This part joins the glass bulb of a power tube to its seven contact pins and locates the tube in an octal socket. Heights are from the socket's top face, on which it rests.

- Socket: central spigot 7.75 to 8.05 mm across, 13.97 to 14.48 mm long, 8.71 to 9.22 mm over a 2.3 mm wide key midway between places 1 and 8.
- Pins: 2.38 mm tubes in 45 degree steps on a 17.45 mm circle, place 6 empty. Each is upset to a 3 mm collar below and a 3 mm, 90 degree cone above.
- Bulb: 29.3 mm across, with a flat foot at 4.8 mm, to be cemented. A fragile 3.5 mm glass tip hangs 10 mm below the foot on the axis.
- Loads: 150 N down through the bulb; 30 N sideways at 70 mm.
- Up to 800 V between neighbouring pins, beside hot glass.
- At most 38 mm across.
- 200,000 a year.

The part must insulate, stand heat and hold both glass and pins, so it is compression-moulded phenolic: a cup 32.8 mm across and 18.8 mm high with 1.25 mm walls. The mould parts at the rim. The skirt has 0.6 degrees of draft and the spigot 0.25, which takes the spigot from 7.96 mm at the root to 7.84 mm at the tip. Both ends lie about 0.09 mm inside the limits, which leaves room for the moulding's own spread of some 0.05 mm. With 0.5 degrees from an 8.0 mm root, the tip would come to 7.75 mm, right on the lower limit, and many bases would come out too thin there.

The spigot is hollow, with a bore of 4.2 to 4.4 mm and a closed 2 mm end, so the glass tip hangs protected inside it. The key starts 1 mm above the end.

Four ribs, 2.8 mm high, stand between the pin places and carry the glass. At 150 N they bear about 13 MPa. The bore leaves 0.35 to 0.5 mm round the bulb for cement. The floor is 2 mm thick, with 2.5 mm holes countersunk to 3 mm for the pins' cones.

The model, in FreeCAD:

```python
"""Base. A cup with seats for the glass, and a hollow, keyed spigot that guards the exhaust tip.

Here z runs up from the spigot's closed end; the socket's top face lies at z = SPIGOT_L.
"""

from math import cos, radians, sin, tan

import FreeCAD as App
import Part
from FreeCAD import Vector

PIN_CIRCLE, PIN_STEP, PINS = 17.45, 45, (1, 2, 3, 4, 5, 7, 8)
SPIGOT_D = 7.96  # at the root; with its draft, both ends lie 0.09 inside the socket's limits
SPIGOT_L = 14.2
KEY_W = 2.3
OVER_KEY = 9.1
BASE_D, BASE_H, BASE_WALL, BASE_EDGE, RIM_EDGE, SPIGOT_EDGE = 32.8, 18.8, 1.25, 1.5, 0.3, 0.6
DRAFT, SPIGOT_DRAFT = 0.6, 0.25
FLOOR, SPIGOT_WALL, PIN_HOLE, KEY_Z = 2, 1.8, 2.5, 1
SEATS, SEAT_R, SEAT_W = 4, 12.5, 1.5  # ribs that the glass stands on
FUNNEL_D = 3
FLOOR_Z = SPIGOT_L + FLOOR
RIM_Z = SPIGOT_L + BASE_H
STEM_Z = 19
SLOPE = tan(radians(DRAFT))


def pin_xy(number):
    """Pins count clockwise from the key, seen from below."""
    angle = radians(90 + (number - 0.5) * PIN_STEP)
    return PIN_CIRCLE / 2 * cos(angle), PIN_CIRCLE / 2 * sin(angle)


def base_bore(z):
    return BASE_D / 2 - BASE_WALL - (RIM_Z - z) * SLOPE


def rounded_wire(corners):
    """Closed wire through (point, radius) corners; radius 0 leaves a corner sharp."""
    bends = []
    for i, (point, radius) in enumerate(corners):
        back = (corners[i - 1][0] - point).normalize()
        ahead = (corners[(i + 1) % len(corners)][0] - point).normalize()
        half = back.getAngle(ahead) / 2
        reach = radius / tan(half)
        middle = point + (back + ahead).normalize() * (radius / sin(half) - radius)
        bends.append((point + back * reach, middle, point + ahead * reach))

    edges = []
    for i, (start, middle, end) in enumerate(bends):
        if corners[i][1] > 0:
            edges.append(Part.Arc(start, middle, end).toShape())
        edges.append(Part.makeLine(end, bends[(i + 1) % len(bends)][0]))
    return Part.Wire(edges)


def drafted_block(x, y, length, width, z, height, draft, radius=0):
    """Block from the corner (x, y) at z that narrows on all sides towards z + height."""
    wires = []
    for rise in (0, height):
        inset = abs(rise) * tan(radians(draft))
        x1, x2 = x + inset, x + length - inset
        y1, y2 = y + inset, y + width - inset
        edge = radius - inset if radius else 0
        wires.append(rounded_wire([(Vector(px, py, z + rise), edge)
                                   for px, py in ((x1, y1), (x2, y1), (x2, y2), (x1, y2))]))
    return Part.makeLoft(wires, True, True)


r, bore, lean = SPIGOT_D / 2, SPIGOT_D / 2 - SPIGOT_WALL, SPIGOT_L * tan(radians(SPIGOT_DRAFT))
corners = [((0, 0), 0), ((r - lean, 0), SPIGOT_EDGE), ((r, SPIGOT_L), SPIGOT_EDGE),
           ((BASE_D / 2 - BASE_H * SLOPE, SPIGOT_L), BASE_EDGE),
           ((BASE_D / 2, RIM_Z), RIM_EDGE), ((base_bore(RIM_Z), RIM_Z), RIM_EDGE), ((base_bore(FLOOR_Z), FLOOR_Z), SPIGOT_EDGE),
           ((bore, FLOOR_Z), SPIGOT_EDGE), ((bore - lean, FLOOR), SPIGOT_EDGE), ((0, FLOOR), 0)]

section = Part.Face(rounded_wire([(Vector(x, 0, z), radius) for (x, z), radius in corners]))
base = section.revolve(Vector(0, 0, 0), Vector(0, 0, 1), 360)

key = drafted_block(-KEY_W / 2, OVER_KEY - r - KEY_W, KEY_W, KEY_W,
                    SPIGOT_L, KEY_Z - SPIGOT_L, DRAFT, SPIGOT_EDGE)

seat = drafted_block(SEAT_R, -SEAT_W / 2, (BASE_D - BASE_WALL) / 2 - SEAT_R, SEAT_W,
                     FLOOR_Z, STEM_Z - FLOOR_Z, 2 * DRAFT)
seats = [seat.rotated(Vector(0, 0, 0), Vector(0, 0, 1), i * 360 / SEATS) for i in range(SEATS)]

base = base.multiFuse([key] + seats).removeSplitter()

holes = []
down = Vector(0, 0, -1)
for n in PINS:
    top = Vector(*pin_xy(n), FLOOR_Z)
    pin_hole = Part.makeCylinder(PIN_HOLE / 2, FLOOR, top, down)
    funnel = Part.makeCone(FUNNEL_D / 2, 0, FUNNEL_D / 2, top, down)
    holes.append(pin_hole.fuse(funnel))

result = base.cut(holes).removeSplitter()
Part.show(result)
```
